Floor between running gear and cargo bay; 1,000 a year. Origin: on its underside, midway between the axles (11.5 ahead of the sheet's own centre); x left, y rearward, mm.
- M5 frame nuts below: (±75 and ±225, ±157.5), (±80, ±287 and ±385).
- Wall feet, 4 mm rivets: (±140, -130 and 403.9), (±256, -290, -60, 200, 380).
- Rubber stops, 6 mm stems: (±149, ±336), (±26, ±336), (208, ±90). The first four push up with 870 N each.
- Units on top, M4: (±80, -235 and -325), (127 and 213, -262), (-196 and -134, -298), (-188 and -142, -235).
- Cable grommets, 30 mm holes: (±55, -196), (-215, -196).
- Cargo box, 25 kg load: 12 mm pins at (±160, 7 and 247), a 5 mm stub at (0, 127).
- End covers: inner faces at y = -405 and 428; M4 screws at x = ±70, 16 below.
- Side panels hook under the edge from x = ±256 outward; shell inside at ±275, ±266 in front.
- Rain and salt.

Frame, walls and several units meet at this floor, so it is one flat sheet with many holes: 3 mm 5052 aluminium, laser-cut and powder-coated.

The edge lies at x = ±264, which laps the side panels' hooks by 8 mm and stays inside the shell. The front corners are rounded 70 mm and the rear ones 30 mm. A 200 mm wide tab is bent down at each end to take the end cover's screws.

Frame screws pass through 6.6 mm holes, so M5 screws still find nuts on several bent parts. The units' and covers' 5.4 mm holes take pressed-in M4 nuts, so they are screwed on from one side. The box's pins drop into 13 mm holes.

The bump stops are the hard case. Between axle plate and side wall the sheet spans about 146 mm: 870 x 146 / 4 = 32 N m, or some 140 MPa over a strip as wide as the span, against a yield of 193. That is to be tested.

The part in build123d (millimetres):

```python
"""Deck. Heights count from the ground: the underside, the brief's z = 0, lies at z = 315 here."""

import math
from functools import cache
from build123d import *

AXLE_Y = 336
KINGPIN_X = 190
CORNERS = {"front left": (1, -1), "front right": (-1, -1), "rear left": (1, 1), "rear right": (-1, 1)}
WALL = 3
HEM_Z = 282
NOSE_ROWS = [(148, 117, 382), (162, 122, 387), (HEM_Z, 130, 408), (314, 130, 408)]
TAIL_ROWS = [(114, 121, 385), (128, 130, 395), (HEM_Z, 130, 431), (314, 130, 431)]
COVER_SCREWS = [(-70, 299), (70, 299)]
T = 3.04
BEND_R = 4
FLANGE_HOLE = 19.5
W = 1.9
WALL_HOLE = 14
RIVET_HOLE, FRAME_HOLE = 4.2, 6.6  # rivets join one flange to one face; where bends add up, M5 screws go through wide holes into clinch nuts
DECK_Z = 315
BULKHEAD_Y = 138
CRADLE = 29.5
DECK_HALF, DECK_FRONT, DECK_REAR = 264, WALL - NOSE_ROWS[-1][2], TAIL_ROWS[-1][2] - WALL
BAY_HALF = 242
BAY_FRONT = -116
BAY_REAR = 416
DECK_BOLTS = [(x, s * (BULKHEAD_Y + FLANGE_HOLE)) for s in (-1, 1) for x in (-225, -75, 75, 225)]
DECK_BOLTS += [(x, s * (AXLE_Y + e * (CRADLE + FLANGE_HOLE))) for s in (-1, 1) for e in (-1, 1) for x in (-80, 80)]
SIDE_FOOT_RIVETS = [(BAY_HALF + WALL_HOLE, y) for y in (-290, -60, 200, 380)]
END_FOOT_RIVETS = [(x, y - WALL_HOLE) for y in (BAY_FRONT, BAY_REAR + W) for x in (-140, 140)]
BOX_Y = 127
BOX_FEET = [(x, y) for x in (-160, 160) for y in (-120, 120)]
LINK = 100
HINGE_X = KINGPIN_X - LINK
BUFFER_STEM = 6
BUMP_STOP_ARM, BUFFER_ARM = 59, -64  # outward from the rocker's hinge
BUMP_STOPS, BUFFERS = ([(sx * (HINGE_X + arm), sy * AXLE_Y) for sx, sy in CORNERS.values()] for arm in (BUMP_STOP_ARM, BUFFER_ARM))
BATTERY_STOPS = [(208, -90), (208, 90)]
DECK_UNITS = {"computer": ((0, -280), (144, 130, 58), (160, 90)), "backup battery": ((170, -262), (70, 100, 60), (86, 0)),
              "contactor": ((-165, -298), (46, 60, 55), (62, 0)), "fuse holder": ((-165, -235), (30, 60, 30), (46, 0))}  # place, size, screw pitch
LARGE_PORT = 30
DECK_PORTS = [(-55, -196), (55, -196), (-215, -196)]
Y = Vector(0, 1, 0)
Z = Vector(0, 0, 1)
CUT = Mode.SUBTRACT


def both_sides(half):
    """An outline from its half on the positive side of the first coordinate."""
    return [*half, *[(-c[0], *c[1:]) for c in reversed(half)]]


def sketch(axis, at, corners):
    """A face square to axis, through corners (a, b) or (a, b, radius); a and b are the other two of x, y, z."""
    plane = {"x": Plane.YZ, "y": Plane.ZX, "z": Plane.XY}[axis].offset(at)
    flat = [((c[1], c[0]) if axis == "y" else c[:2], c[2] if len(c) > 2 else 0) for c in corners]
    if sum(p[0] * q[1] - p[1] * q[0] for (p, _), (q, _) in zip(flat, flat[1:] + flat[:1])) < 0:
        flat.reverse()
    with BuildSketch(plane) as face:
        Polygon(*[p for p, _ in flat], align=None)
        for radius in sorted({r for _, r in flat if r}):
            fillet([v for v in face.vertices() if any(r == radius and math.dist(p, (v.X, v.Y)) < 1e-6 for p, r in flat)], radius)
    return face.sketch


def folded(line, t, r):
    """The section of a sheet of thickness t that follows the middle line, with inner bend radius r."""
    ways = [(Vector(q) - Vector(p)).normalized() for p, q in zip(line, line[1:])]
    edges = {1: [], -1: []}
    for k, point in enumerate(line):
        a, b = ways[max(k - 1, 0)], ways[min(k, len(ways) - 1)]
        left, turn = Z.cross(a + b) / (1 + a.dot(b)), a.cross(b).Z
        for side, corners in edges.items():
            p = Vector(point) + left * (side * t / 2)
            corners.append((p.X, p.Y, 0 if abs(turn) < 1e-9 else r if turn * side > 0 else r + t))
    return edges[1] + edges[-1][::-1]


def pins(points, way, d, length, end_d=None, mode=Mode.ADD):
    """A round boss from each point along way; with end_d it is drafted."""
    planes = [Plane(p, z_dir=way) for p in points]
    add([Solid.make_cone(d / 2, end_d / 2, length, p) if end_d else Solid.make_cylinder(d / 2, length, p) for p in planes], mode=mode)


def holes(points, way, d, depth, end_d=None):
    pins(points, way, d, depth, end_d, CUT)


def on(axis, at, pairs):
    """Pairs of the other two coordinates, as points on the plane axis = at."""
    return [{"x": (at, a, b), "y": (a, at, b), "z": (a, b, at)}[axis] for a, b in pairs]


def unit_screws(name):
    (x, y), _, (dx, dy) = DECK_UNITS[name]
    return sorted({(x + a * dx / 2, y + b * dy / 2) for a in (-1, 1) for b in (-1, 1)})


DECK_SCREWS = [p for name in DECK_UNITS for p in unit_screws(name)]


@cache
def make_deck():
    z, zone, lip = DECK_Z + T / 2, T + BEND_R, COVER_SCREWS[0][1] - 9
    with BuildPart() as deck:
        extrude(sketch("z", DECK_Z, both_sides([(DECK_HALF, DECK_FRONT + zone, 70), (DECK_HALF, DECK_REAR - zone, 30)])), T)
        extrude(sketch("x", -100, folded([(DECK_FRONT + T / 2, lip), (DECK_FRONT + T / 2, z), (DECK_REAR - T / 2, z), (DECK_REAR - T / 2, lip)], T, BEND_R)), 200)
        holes(on("z", DECK_Z, END_FOOT_RIVETS + both_sides(SIDE_FOOT_RIVETS)), Z, RIVET_HOLE, T)
        holes(on("z", DECK_Z, DECK_BOLTS), Z, FRAME_HOLE, T)
        holes(on("z", DECK_Z, BUMP_STOPS + BUFFERS + BATTERY_STOPS), Z, BUFFER_STEM, T)
        holes(on("z", DECK_Z, DECK_SCREWS), Z, 5.4, T)
        holes(on("z", DECK_Z, DECK_PORTS), Z, LARGE_PORT, T)
        holes([(x, BOX_Y + y, DECK_Z) for x, y in [*BOX_FEET, (0, 0)]], Z, 13, T)
        holes(on("y", -450, COVER_SCREWS), Y, 5.4, 900)
    return deck.part


result = make_deck()
```
